Each of a camera gimbal's three motor housings needs its mouth closed by a piece that also locks the axis and, on two of them, stops it. One piece must serve all three. Angles are about the shaft.

- Housing mouth: 38.8 mm bore, with notches 4.1 wide and 1 deep at 60, 180 and 300 degrees, out to radius 20.2.
- The rotor turns 1.4 mm below the mouth; nothing may stand above the mouth.
- A turning boss of 19.1 mm passes through the middle.
- A 2.5 mm stop pin circles with it at radius 11.2. It must be halted at a point centred on 45 degrees, leaving 335 degrees of swing.
- A 3 mm lock pin at radius 15.8 must engage at 0, 90, 180 and 270 degrees.
- Worst torque on stop or lock: 2.8 N m.
- 600,000 a year.

Everything here lies in one plane, and there is only 1.4 mm above the rotor. A flat stamping 1 mm thick fits, with 0.4 mm left for running. I choose hard 301 strip, because pins strike its edges.

Three tabs, 4 mm wide, key the 38.4 mm disc into the housing's notches, so torque doesn't rest on adhesive alone. The 25.4 mm window lets the stop pin pass with 0.25 mm to spare. One tooth, 2.3 mm wide, reaches in to radius 10.2; tooth and pin together take up 25 degrees, which leaves the 335.

The pin meets the tooth's flank at radius 10.9. At 2.8 N m it presses there with 256 N, 1.7 mm from the tooth's root: 256 x 1.7 / (1 x 2.3² / 6) = 494 MPa, which hard strip bears. The four lock holes are 3.2 mm, with 1.5 mm of metal to the window. The tooth stands midway between two of them.

CAD program (CadQuery, mm):

```python
"""Housing plate. Closes a motor housing; three tabs key it, four holes take the lock. z = 0 is its underside, 1 mm below the housing's mouth"""

import cadquery as cq

PLATE_T, PLATE_R, PLATE_HOLE_R = 1, 19.2, 12.7
TAB_W, TAB_R, TAB_ANGLES = 4, 20.1, (60, 180, 300)
TOOTH_W, TOOTH_R, TOOTH_ANGLE = 2.3, 10.2, 45
LOCK_R = 15.8
LOCK_HOLE_D = 3.2


def oblong(x0, x1, width, radius, angle):
    return (
        cq.Workplane("XY")
        .box(x1 - x0, width, PLATE_T, centered=(False, True, False))
        .edges("|Z")
        .fillet(radius)
        .translate((x0, 0, 0))
        .rotate((0, 0, 0), (0, 0, 1), angle)
    )


def plate_window():
    """The housing plate's centre hole, with the tooth that roll and tilt stop on."""
    tooth = oblong(TOOTH_R, PLATE_HOLE_R + 1, TOOTH_W, 0.5, TOOTH_ANGLE)
    return cq.Workplane("XY").circle(PLATE_HOLE_R).extrude(PLATE_T).cut(tooth)


def plate_rim():
    rim = cq.Workplane("XY").circle(PLATE_R).extrude(PLATE_T)
    for a in TAB_ANGLES:
        rim = rim.union(oblong(PLATE_R - 2, TAB_R, TAB_W, 0.5, a))
    return rim


plate = (
    plate_rim()
    .cut(plate_window())
    .faces(">Z")
    .workplane(origin=(0, 0, 0))
    .polarArray(LOCK_R, 0, 360, 4)
    .hole(LOCK_HOLE_D)
)

result = plate
```
